The belt drive behind a press cylinder needs a closed cover. Origin: the screw's axis on the motor plate's rear face; x points to the motor.

- Plate: 315 x 132 mm, from x = -62 to 253, 16 thick. M5 threads at (±30, ±59), (90, ±59), (246, 0). Dowels of 6 mm stand out 7 mm at (60, -58.5) and (241, 28).
- Belt: its back runs 57.6 mm round the screw's axis.
- Motor pulley: flanges 60 mm across, axis between x = 171 and 181.
- Turning parts reach 51.5 mm behind the plate.
- Two bars, 122 mm long, lie 42 to 63 mm above and below the motor's axis and slide with it. Their inner edges are hollowed to clear the motor's seat in the plate: arcs of 55.55 mm radius, centred 10 mm to either side of the motor's axis, with a flat between. All their corners are rounded to 4 mm radius. Bars and screw tips stand out 13 mm.

It carries no load, but fingers, dust and oil mist must stay out. Depth limit: 70 mm. Yearly number 400, with no money for moulds.

Without a mould, the cover is milled from a solid block. Aluminium 6061-T6 cuts fast and leaves about 2.7 kg. Joint face, outline and cavity share one set-up; the back is faced and drilled in a second.

The cavity follows the belt. It is 58.8 mm in radius round the screw's axis, 1.2 mm clear of the belt, then tapers to 45 mm round the motor pulley. At 53 mm deep it clears the turning parts by 1.5 mm and leaves a 6 mm floor in a total of 59.

Two shallower rooms, 15 mm deep, take the sliding bars and screw tips.

Seven M5 x 65 screws pass through the full depth, with heads sunk flush. Beside the two at x = 30 only 1.4 mm of wall is left toward the cavity, acceptable in a cover without load.

One dowel hole is round and places the cover. The other is a short slot, so the two cannot fight.

A thin film of oil-resistant, non-setting sealing compound goes over the whole joint face, round every screw hole too, before the cover is screwed on. Dry metal on metal would not keep oil mist out: the joint is only 2 mm wide beside the bars' rooms, and has no screw for 167 mm between those at x = 90 and x = 246. The compound stays soft, so the cover still comes off its dowels for work on the belt; each time, the old film is wiped off and a new one laid.

The part in CadQuery (millimetres):

```python
"""Belt cover."""

import math
import cadquery as cq

EDGE = 0.5
CLEAR = {3: 3.4, 4: 4.5, 5: 5.5, 6: 6.6, 8: 9, 10: 11}  # clearance holes
CBORE = {4: 8, 5: 10, 6: 11, 10: 18}  # counterbores for cap screws
HOUSING_L, HOUSING_H, HOUSING_NEAR, HOUSING_CORNER = 315, 132, 62, 2
COVER_T = 59
SEAT_AT, SEAT_D, SEAT_SLIDE = 176, 110.1, 10  # servo motor of 130 mm frame: its 110 pilot slides here, four M8 on a 145 circle
BAR_L = 122
BAR_FROM = 42
BAR_TO = 63
BAR_R = 4
BAR_PLAY, BAR_ROOM_DEPTH = 0.5, 15  # its room in the cover also takes the tips of the motor's screws
COVER_M, COVER_EDGE, COVER_SCREWS_AT = 5, 7, (-30, 30, 90)
COVER_CBORE_L = 5
CAVITY_MOTOR_R = 45
CAVITY_SCREW_R, CAVITY_TAPER, CAVITY_DEPTH = 58.8, 9, 53  # follows the belt, inside the cover's screws
DOWELS = ((60, -58.5), (241, 28))
DOWEL_HOLE_D = 6.1
DOWEL_HOLE_L = 7.5
DOWEL_SLOT = 2
AXIS_Z = HOUSING_H / 2
HOUSING_FAR = HOUSING_L - HOUSING_NEAR
COVER_SCREWS = [*[(x, AXIS_Z - COVER_EDGE) for x in COVER_SCREWS_AT], (HOUSING_FAR - COVER_EDGE, 0), *[(x, COVER_EDGE - AXIS_Z) for x in COVER_SCREWS_AT[::-1]]]


def polar(r, angle):
    return r * math.cos(math.radians(angle)), r * math.sin(math.radians(angle))


def housing(depth):
    return (
        cq.Workplane("XY")
        .center(HOUSING_L / 2 - HOUSING_NEAR, 0)
        .rect(HOUSING_L, HOUSING_H)
        .extrude(-depth)
        .edges("|Z")
        .chamfer(HOUSING_CORNER)
    )


def bar(depth, slide=0.0, play=0.0):
    """A nut bar, about the motor's axis; it stays clear of the seat wherever it slides. With slide and play: the room that it sweeps."""
    seat_d = SEAT_D + 2 * (BAR_PLAY - play)
    seat = cq.Workplane("XY").slot2D(2 * SEAT_SLIDE - slide + seat_d, seat_d).extrude(-depth)
    return (
        cq.Workplane("XY")
        .center(0, (BAR_FROM + BAR_TO) / 2)
        .rect(BAR_L + slide + 2 * play, BAR_TO - BAR_FROM + 2 * play)
        .extrude(-depth)
        .cut(seat)
        .edges("|Z")
        .filter(lambda e: abs(e.Center().x) > SEAT_SLIDE + 1)
        .fillet(BAR_R + play)
    )


def cavity():
    x, y = polar(CAVITY_SCREW_R, 90 - CAVITY_TAPER)
    r, far = CAVITY_MOTOR_R, SEAT_AT + SEAT_SLIDE / 2
    waist = x + (y - r) / math.tan(math.radians(CAVITY_TAPER))
    return (
        cq.Workplane("XY")
        .moveTo(x, y)
        .lineTo(waist, r)
        .lineTo(far, r)
        .threePointArc((far + r, 0), (far, -r))
        .lineTo(waist, -r)
        .lineTo(x, -y)
        .threePointArc((-CAVITY_SCREW_R, 0), (x, y))
        .close()
        .extrude(-CAVITY_DEPTH)
    )


DOWEL_LINE = math.degrees(math.atan2(DOWELS[1][1] - DOWELS[0][1], DOWELS[1][0] - DOWELS[0][0]))

# the joint face, on z = 0, gets a film of sealing compound when the cover is fitted
cover = housing(COVER_T).cut(cavity()).faces("<Z or >Z").edges().chamfer(EDGE)

bar_room = bar(BAR_ROOM_DEPTH, SEAT_SLIDE, BAR_PLAY)
for angle in (0, 180):
    cover = cover.cut(bar_room.rotate((0, 0, 0), (0, 0, 1), angle).translate((SEAT_AT, 0, 0)))

cover = (
    cover.faces("<Z")
    .workplane(origin=(0, 0, -COVER_T))
    .pushPoints(COVER_SCREWS)
    .cboreHole(CLEAR[COVER_M], CBORE[COVER_M], COVER_CBORE_L)
)

# one dowel places the cover, the other only clocks it
dowel_hole = cq.Workplane("XY").pushPoints([DOWELS[0]]).circle(DOWEL_HOLE_D / 2).extrude(-DOWEL_HOLE_L)
dowel_slot = (
    cq.Workplane("XY")
    .pushPoints([DOWELS[1]])
    .slot2D(DOWEL_SLOT + DOWEL_HOLE_D, DOWEL_HOLE_D, DOWEL_LINE)
    .extrude(-DOWEL_HOLE_L)
)
cover = cover.cut(dowel_hole).cut(dowel_slot)

result = cover
```
